Something has to carry a radio's dial pointer along two guide rods, pulled by the dial cord. That is your part; we build 5,000 sets a year.

Take the cord as datum. It is 0.5 mm thick and runs left to right. The steel rods are 3 mm thick and parallel to it, both 8 mm in front of it: one 8 mm lower, the other 4 mm higher. Their spacing may vary by a few tenths.

The cord is clamped to your rear face by an M3 screw 3.5 mm below it, with a 9 mm washer on a 6 mm shim that is 0.3 mm thick. The nut, 5.5 mm across flats, goes on the front.

The pointer is a 1.2 mm brass wire, soldered upright to your front face and clear of the nut. It weighs about 1 g.

Travel is 174 mm, without oil. The carriage must not jam or tilt visibly. There is at least 18 mm free to each side at the ends of travel, measured from the screw.

Soldering and dry sliding on steel both point to brass. I blank the carriage from 0.8 mm strip and fold it on a multi-slide into a channel: a web 24 mm wide and 22 mm high, with an ear at each end that runs forward over the rods.

The ears put the guide holes 24 mm apart over their outer faces. The cord pulls about 11 mm off the lower rod. Dry brass on steel can have a friction of 0.5. Jamming would then need a guide shorter than 2 × 0.5 × 11 = 11 mm, so 24 mm is about twice what it takes.

The lower rod runs in round 3.3 mm holes and does the guiding. The upper one runs in slots 4.5 mm high and only stops the carriage from tipping, so the rods' spacing can't bind it.

One 3.2 mm hole in the web takes the clamp screw, which leaves flat web beside the nut for the pointer. The ears' front corners are rounded to 3 mm.

The part in FreeCAD (millimetres):

```python
"""Carriage. The origin is in the web's rear face, midway across it and midway between the rods' heights, 2 mm below the cord's middle; Y runs to the rear."""

import FreeCAD as App
import Part
from FreeCAD import Vector

CLOSE_3 = 3.2
CORD_D = 0.5
CORD_Y = 78
CORD_Z = 218
ROD_HOLE = 3.3
ROD_Y = 70
ROD_ZS = (210, 222)
CARRIAGE_L, CARRIAGE_H, CARRIAGE_T, CARRIAGE_Y, CARRIAGE_Z, CLAMP_Z = 24, 22, 0.8, CORD_Y - CORD_D / 2, sum(ROD_ZS) / 2, CORD_Z - 3.5


def block(length, start, end, radius):
    """A block as high as the carriage, with its two upright edges at the end rounded."""
    box = Part.makeBox(length, end - start, CARRIAGE_H, Vector(-length / 2, start, -CARRIAGE_H / 2))
    edges = [e for e in box.Edges if e.BoundBox.ZLength > 1 and e.BoundBox.YMin > end - 0.01]
    return box.makeFillet(radius, edges)


front = ROD_Y - CARRIAGE_Y - 4.5
# a folded sheet, with an inner radius of one thickness
carriage = block(CARRIAGE_L, front, 0, 2 * CARRIAGE_T).cut(
    block(CARRIAGE_L - 2 * CARRIAGE_T, front, -CARRIAGE_T, CARRIAGE_T)
)
corners = [e for e in carriage.Edges if e.BoundBox.ZLength < 0.01 and e.BoundBox.YMax < front + 0.01]
carriage = carriage.makeFillet(3, corners)

lower, upper = (Vector(-CARRIAGE_L, ROD_Y - CARRIAGE_Y, z - CARRIAGE_Z) for z in ROD_ZS)
rod_hole = Part.makeCylinder(ROD_HOLE / 2, 2 * CARRIAGE_L, lower, Vector(1, 0, 0))

# a slot, so that the rods' spacing can't bind it
r = ROD_HOLE / 2
h = 1.2 / 2
a = upper + Vector(0, -r, -h)
b = upper + Vector(0, r, -h)
c = upper + Vector(0, r, h)
d = upper + Vector(0, -r, h)
outline = Part.Wire([
    Part.Arc(a, upper + Vector(0, 0, -h - r), b).toShape(),
    Part.LineSegment(b, c).toShape(),
    Part.Arc(c, upper + Vector(0, 0, h + r), d).toShape(),
    Part.LineSegment(d, a).toShape(),
])
rod_slot = Part.Face(outline).extrude(Vector(2 * CARRIAGE_L, 0, 0))

clamp_hole = Part.makeCylinder(CLOSE_3 / 2, CARRIAGE_T, Vector(0, 0, CLAMP_Z - CARRIAGE_Z), Vector(0, -1, 0))

result = carriage.cut(rod_hole).cut(rod_slot).cut(clamp_hole)
Part.show(result)
```
